- Head of a welding robot's pedestal: it joins the robot's cast base to the column. 1,500 a year.
- Datum: the middle of the upper face, seen from above.
- Above: four feet with M16 bolts at (±150, ±150). The feet reach 241 mm from the middle along the diagonals.
- Two 8 mm dowels stand 10 mm out of the base at (-128, 128) and (128, -128). They set the robot's direction, and their spacing scatters by some tenths.
- Below: a steel tube, 215.9 mm outside and 7.9 mm thick, centred and welded on all round. It is closed at the floor.
- Loads: about 1,300 N m of tilting in any direction. An overrun into the end stop twists the joint with about 9,600 N m for an instant.
- Indoors, with dust and spatter.

The feet need a flat face after welding, so I start from 19.05 mm mild steel plate, laser-cut, and face it to 18 once it is on the column. A 360 mm square carries the feet to their ends and leaves 30 mm from hole centre to edge.

Tilting over a diagonal loads one bolt with 1,300 / 0.424 = 3.1 kN. It acts 104 mm outside the tube on a 293 mm wide section: about 20 MPa.

The bolts have 18 mm holes. At about 80 kN each they hold 4 × 80 × 0.12 × 0.212 = 8.1 kN m by friction. The dowels take the other 1.5 kN m, 4.1 kN each. A bare nut under the plate would press on the ring between 18 and 22.5 mm with 560 MPa, and S235 bears about 490. So I put a 200 HV washer, 30 mm across, under each nut; it leaves 177 MPa on the plate. Both washers, foot, plate and nut then take 3 + 20 + 18 + 3 + 14.8 = 58.8 mm, and 60 mm bolts would end less than one thread past the nuts, so I take 65 mm bolts, which end 6.2 mm past them.

One dowel gets a reamed hole. The other gets a slot 8.02 wide with 1 mm of room each way, pointing at the first, so that the scatter in their spacing doesn't matter while twist is still held. Both are 11 deep. A 60 mm hole in the middle vents the column.

The part in FreeCAD (millimetres):

```python
"""Top plate. The origin is the middle of its underside; the upper face, the brief's datum, lies at z = 18."""

import math
import FreeCAD as App
import Part
from FreeCAD import Vector

DOWEL_L = 20  # each link is clocked to the next by a dowel, half in each
SLOT_ROOM = 0.02
DOWEL = 8
FOOT_SQUARE = 300
FOOT_HOLE = 18  # for M16 x 65 bolts, with a washer under each nut too
BASE_DOWELS = [(128, 128), (-128, -128)]  # seen from below; flipped gives them as seen from above
TOP_PLATE = 360
TOP_T = 18  # the top plate, once it is faced on the welded pedestal


def flipped(points):
    return [(-x, y) for x, y in points]


def corners_of(w, h):
    return [(i * w / 2, j * h / 2) for i, j in ((1, 1), (-1, 1), (-1, -1), (1, -1))]


def square(side, r, thickness):
    box = Part.makeBox(side, side, thickness, Vector(-side / 2, -side / 2, 0))
    uprights = [e for e in box.Edges if e.BoundBox.ZLength > thickness / 2]
    return box.makeFillet(r, uprights)


def dowel_hole(x, y, d, depth):
    """A blind hole down from the upper face, ending in the drill's point."""
    point = d / 2 / math.tan(math.radians(70))
    bore = Part.makeCylinder(d / 2, depth, Vector(x, y, TOP_T - depth))
    tip = Part.makeCone(0, d / 2, point, Vector(x, y, TOP_T - depth - point))
    return bore.fuse(tip)


def dowel_slot(x, y, r, way, angle, depth):
    """A flat-bottomed slot down from the upper face, its end centres at way to each side of the middle."""
    outline = Part.Wire([
        Part.LineSegment(Vector(-way, -r, 0), Vector(way, -r, 0)).toShape(),
        Part.Arc(Vector(way, -r, 0), Vector(way + r, 0, 0), Vector(way, r, 0)).toShape(),
        Part.LineSegment(Vector(way, r, 0), Vector(-way, r, 0)).toShape(),
        Part.Arc(Vector(-way, r, 0), Vector(-way - r, 0, 0), Vector(-way, -r, 0)).toShape(),
    ])
    slot = Part.Face(outline).extrude(Vector(0, 0, depth))
    slot.Placement = App.Placement(Vector(x, y, TOP_T - depth), App.Rotation(Vector(0, 0, 1), angle))
    return slot


def make_top_plate():
    plate = square(TOP_PLATE, 10, TOP_T)
    for x, y in corners_of(FOOT_SQUARE, FOOT_SQUARE):
        plate = plate.cut(Part.makeCylinder(FOOT_HOLE / 2, TOP_T + 2, Vector(x, y, -1)))
    plate = plate.cut(Part.makeCylinder(60 / 2, TOP_T + 2, Vector(0, 0, -1)))  # the middle hole vents the column

    first, second = flipped(BASE_DOWELS)
    depth = DOWEL_L / 2 + 1
    plate = plate.cut(dowel_slot(*second, (DOWEL + SLOT_ROOM) / 2, 1, -45, depth))  # for the second dowel, in line with the first
    return plate.cut(dowel_hole(*first, DOWEL, depth))


result = make_top_plate()
Part.show(result)
```
